Back cover for a small robot's electronics. x from the centreline, z from the floor, y from the face it closes.

- Face: x = ±54.7, z = 134.5 to 238; M2 inserts at x = ±47, z = 142 and 226. Depth available: 18 mm.
- Circuit board: outer surface at y = 6.2, parts and plugs up to 11.5.
- Push buttons: tops at y = 10, stroke 0.35 mm, at x = −24.4 and −33.2, z = 153.5. They must work from outside.
- Power switch: body 8.5 × 3.7 mm up to y = 9.7, lever tip at 14.7, at x = −45.5, z = 157. A fingertip must reach it, but a fall mustn't break it.
- Lamps at x = −25, −29 and −33, z = 160; microphone at x = −44.5, z = 171.
- Cable plugs up to 11 mm across enter from the +x side at z = 157 and 172.
- Battery: a 3 mm foam pad on it ends at y = −2.9, about z = 214, and should be pressed by 1 mm.
- Opened by the owner. 3,000 a year.

The lever decides the depth. At 15 mm the lid's back lies 0.3 mm beyond the lever's tip, so a fall lands on the lid. A step 5.6 mm deep, open to the side, gives the finger its way in.

ABS, injection moulded with 1.6 mm walls, lets the buttons be part of the lid. Each key is a tongue 5.4 mm wide, with a plunger 14 mm from its root that stops 0.4 mm short of its button. Pressing it moves the plunger about 0.76 mm. The strain at the root is 1.5 × 1.6 × 0.76 / 14² = 0.9%, which ABS stands repeatedly.

- The sides lean 9°, so the deep shell leaves the mould easily.
- Two ribs reach in and squeeze the battery's foam from 3 to 2 mm. They are 1 mm thick at the root: at 2 mm they would be thicker than the wall, and leave sink marks on the lid's back. A 1 mm cross rib between them keeps them stiff. All three are 17.3 mm deep and thin to 0.64 mm at the tip, so the mould's core is split along them to let the air out.
- Notches let the round plug grips in: 12.4 mm wide at the box, 11.3 at the plugs' middle, about y = 9, and 10.6 at the lid's back. 1.8 mm holes serve lamps and microphone.
- Four bolts go down deep wells to a 2 mm seat, so short ones do.

The model, in FreeCAD:

```python
"""Lid. x and z as in the brief; y is from the robot's own origin, so the face that the lid closes lies at y = 48.9 (BOX_OUT)."""

import math
import FreeCAD as App
import Part
from FreeCAD import Vector

DRAFT, WALL, ROOM = 0.6, 1.6, 0.3  # draft in degrees, wall of the covers, room between pieces that pass each other
SHUT_OFF = 3.5
CLEAR_D = 2.3
SINK_D = 4.2
BOLT_SINK_D = 4.5  # at the floor of a counterbore for a bolt that stands in a pair or a pattern
CASE_TAIL = 30
CASE_HALF = 13.5
ROLL_FACE = 26
LEG_Y = -6
HIP_ROLL_Z = 159
FRAME_T = 3
FRAME_Z = HIP_ROLL_Z + CASE_TAIL
BOX_BACK = LEG_Y + ROLL_FACE + 2 * CASE_HALF + ROOM
LID_SCREWS = [(x, z) for x in (-47, 47) for z in (142, 226)]
LID_HALF, LID_LOW, LID_TOP, LID_DEPTH, LID_DRAFT, LID_SEAT = 53.3, 134.7, 237, 15, 9, 2
MAIN_T = 1.6
MAIN_Z = 170
MAIN_STANDOFF = 4.6
BUTTONS = [(24.4, -16.5), (33.2, -16.5)]
MICROPHONE_AT = (44.5, 1)
LAMPS = [(25, -10), (29, -10), (33, -10)]
BUTTON_H = 3.8
SWITCH_AT = (45.5, -13)
FINGER_ROOM = (6, 10)
KEY_W = 5.4
KEY_L = 14
KEY_SLOT = 1
KEY_GAP = 0.4
JACKS = {"PC": (-42, -13), "charge": (-44.5, 2)}
JACK_NOTCH, JACK_NOTCH_FROM = 12.4, 48  # for plugs with grips up to 11 across
PACK_D = 29
PACK_H = 32
PACK_Y = 14
PAD_T = 2
SLIDE_SWITCH_L = 8.5  # body length along the travel
SLIDE_SWITCH_W = 3.7  # body width
SLIDE_SWITCH_H = 3.5  # body height, along the lever


def outline(u0, u1, v0, v1, r, y):
    """A rectangle in x and z at height y, with corners of radius r."""
    if not r:
        corners = [(u0, v0), (u1, v0), (u1, v1), (u0, v1), (u0, v0)]
        return Part.makePolygon([Vector(u, y, v) for u, v in corners])
    centres = [(u1 - r, v1 - r), (u0 + r, v1 - r), (u0 + r, v0 + r), (u1 - r, v0 + r)]
    arcs = []
    for i, (u, v) in enumerate(centres):
        angles = [math.radians(90 * i + turn) for turn in (0, 45, 90)]
        arcs.append([Vector(u + r * math.cos(a), y, v + r * math.sin(a)) for a in angles])
    edges = []
    for i, arc in enumerate(arcs):
        edges.append(Part.Arc(*arc).toShape())
        edges.append(Part.LineSegment(arc[2], arcs[(i + 1) % 4][0]).toShape())
    return Part.Wire(edges)


def rect(u0, u1, v0, v1, r, start, end, draft=0):
    """A block along y with a rectangular section in x and z; with draft it narrows toward its end."""
    base = outline(u0, u1, v0, v1, r, start)
    if not draft:
        return Part.Face(base).extrude(Vector(0, end - start, 0))
    inset = abs(end - start) * math.tan(math.radians(draft))
    tip = outline(u0 + inset, u1 - inset, v0 + inset, v1 - inset, r - inset if r else 0, end)
    return Part.makeLoft([base, tip], True, True)


def rounds(d, places, start, end, draft=0):
    """Round pieces along y, one at each (x, z); with draft they narrow toward their end."""
    way, length = Vector(0, math.copysign(1, end - start), 0), abs(end - start)
    if not draft:
        return [Part.makeCylinder(d / 2, length, Vector(x, start, z), way) for x, z in places]
    tip = d / 2 - length * math.tan(math.radians(draft))
    return [Part.makeCone(d / 2, tip, length, Vector(x, start, z), way) for x, z in places]


FRAME_TOP = FRAME_Z + FRAME_T
PACK_Z = FRAME_TOP + 2
BOX_OUT = BOX_BACK + WALL
MAIN_Y = BOX_OUT + MAIN_STANDOFF
LID_OUT, PAD_Y, PAD_Z = BOX_OUT + LID_DEPTH, PACK_Y + PACK_D, PACK_Z + PACK_H / 2 + 4


def on_lid(at):
    """A place on the main board, seen through the lid."""
    return -at[0], MAIN_Z + at[1]


STEP_FACE, STEP_T = MAIN_Y + MAIN_T + SLIDE_SWITCH_H - ROOM, 1.3


def switch_step(grown=0):
    """A step in the lid's edge, wide enough for a fingertip; the power switch's whole lever stands out of it."""
    (x, z), (beside, along) = on_lid(SWITCH_AT), FINGER_ROOM
    return rect(-LID_HALF - 5, x + beside + grown, z - along - grown, z + along + grown, 1 + grown, LID_OUT, STEP_FACE - grown, SHUT_OFF)


def lid_room():
    room = rect(WALL - LID_HALF, LID_HALF - WALL, LID_LOW + WALL, LID_TOP - WALL, 3, BOX_OUT, LID_OUT - WALL, LID_DRAFT)
    return room.cut(switch_step(STEP_T))


def lid_posts():
    """Thin ribs that press the battery's foam, so that the lid's back doesn't sink."""
    return [rect(x - 0.5, x + 0.5, PAD_Z - 7, PAD_Z + 7, 0, inside, PAD_Y + PAD_T, DRAFT) for x in (-16, 16)]


def jack_notches():
    return [
        rect(JACK_NOTCH_FROM, LID_HALF + 2, MAIN_Z + y - JACK_NOTCH / 2, MAIN_Z + y + JACK_NOTCH / 2, 0, BOX_OUT, LID_OUT, SHUT_OFF)
        for _, y in JACKS.values()
    ]


inside, wide, long = LID_OUT - WALL, SLIDE_SWITCH_W / 2 + 0.5, SLIDE_SWITCH_L / 2 + 0.5

lid = rect(-LID_HALF, LID_HALF, LID_LOW, LID_TOP, 4.6, BOX_OUT, LID_OUT, LID_DRAFT)
lid = lid.cut(lid_room()).cut(switch_step())
lid = lid.fuse(rounds(SINK_D + 2.8, LID_SCREWS, inside, BOX_OUT, 1)).removeSplitter()
lid = lid.cut(rounds(BOLT_SINK_D, LID_SCREWS, BOX_OUT + LID_SEAT, LID_OUT, -DRAFT))
lid = lid.cut(rounds(CLEAR_D, LID_SCREWS, BOX_OUT, LID_OUT))
lid = lid.fuse(lid_posts())
lid = lid.fuse(rect(-16, 16, PAD_Z - 0.5, PAD_Z + 0.5, 0, inside, PAD_Y + PAD_T, DRAFT)).removeSplitter()  # cross rib that keeps them stiff
for x, z in map(on_lid, BUTTONS):  # keys that spring, each with a plunger
    key = rect(x - KEY_W / 2, x + KEY_W / 2, z - KEY_L - KEY_W, z + KEY_W / 2, KEY_W / 2 - 0.5, inside, LID_OUT)
    slot = rect(x - KEY_W / 2 - KEY_SLOT, x + KEY_W / 2 + KEY_SLOT, z - KEY_L, z + KEY_W / 2 + KEY_SLOT, 0.4, inside, LID_OUT).cut(key)
    lid = lid.cut(slot)
    lid = lid.fuse(rounds(2.6, [(x, z)], inside, MAIN_Y + MAIN_T + BUTTON_H + KEY_GAP, 1)).removeSplitter()
x, z = on_lid(SWITCH_AT)
lid = lid.cut(rect(x - wide, x + wide, z - long, z + long, 0.5, STEP_FACE - STEP_T, LID_OUT))
lid = lid.cut(rounds(1.8, [on_lid(at) for at in [*LAMPS, MICROPHONE_AT]], inside, LID_OUT))
lid = lid.cut(jack_notches())

result = lid.removeSplitter()
Part.show(result)
```
